Each arm of a rescue drone ends in a lamp that people below must see at night. This job is the clear cover over its LEDs.

1. It looks down through a 24 mm round hole in a 2 mm aluminium floor. Behind the floor is a round pocket 28 mm across.
2. A round lamp board, 26 mm across and 1 mm thick, is glued to the cover's back. Keep 4 mm of height free over the middle 18 mm of the board.
3. Light must also leave sideways, so the cover stands at least 8 mm proud of the floor.
4. The board gives off 0.6 W and may reach 85 °C.
5. It must not drop out if its glue fails, and it must stand knocks and rain.
6. 240 a year.

A cover that hangs in a hole should be held by its shape as well as by glue. I give it a 27 mm flange, 1.5 mm thick, which lies on the inside of the floor and cannot pass the 24 mm hole. The body is 23.9 mm across, so it drops in with 0.1 mm to spare.

It is 12 mm high above the flange and stands 10 mm proud. A 6 mm radius rounds its outer edge into a dome, which sends light to the sides.

From the back a 20 mm bore, 5 mm deep, makes room for the LEDs. The rim left round it carries the board's edge and the glue.

Polycarbonate takes knocks and keeps its shape well above 85 °C; acrylic would be close to softening. At 240 a year it is turned from bar: the dome first, then the bore from the other side. The tool leaves polycarbonate matt, so dome and bore are then polished clear. No mould is needed.

CAD program (build123d, mm):

```python
"""Lamp lens. z = 0 is the floor's inner face, on which the flange lies; the dome points up here, and down in use."""

from build123d import *

LENS_D, LENS_FLANGE_D, LENS_FLANGE_T, LENS_H, LENS_ROUND, LENS_BORE, LENS_BORE_H = 24, 27, 1.5, 12, 6, 20, 5
UP = (Align.CENTER, Align.CENTER, Align.MIN)
DOWN = (Align.CENTER, Align.CENTER, Align.MAX)
CUT = Mode.SUBTRACT

with BuildPart() as lens:
    Cylinder(LENS_D / 2 - 0.05, LENS_H, align=UP)
    fillet(lens.edges().sort_by(Axis.Z)[-1], LENS_ROUND)
    Cylinder(LENS_FLANGE_D / 2, LENS_FLANGE_T, align=DOWN)
    with Locations((0, 0, -LENS_FLANGE_T)):
        Cylinder(LENS_BORE / 2, LENS_BORE_H, align=UP, mode=CUT)

result = lens.part
```
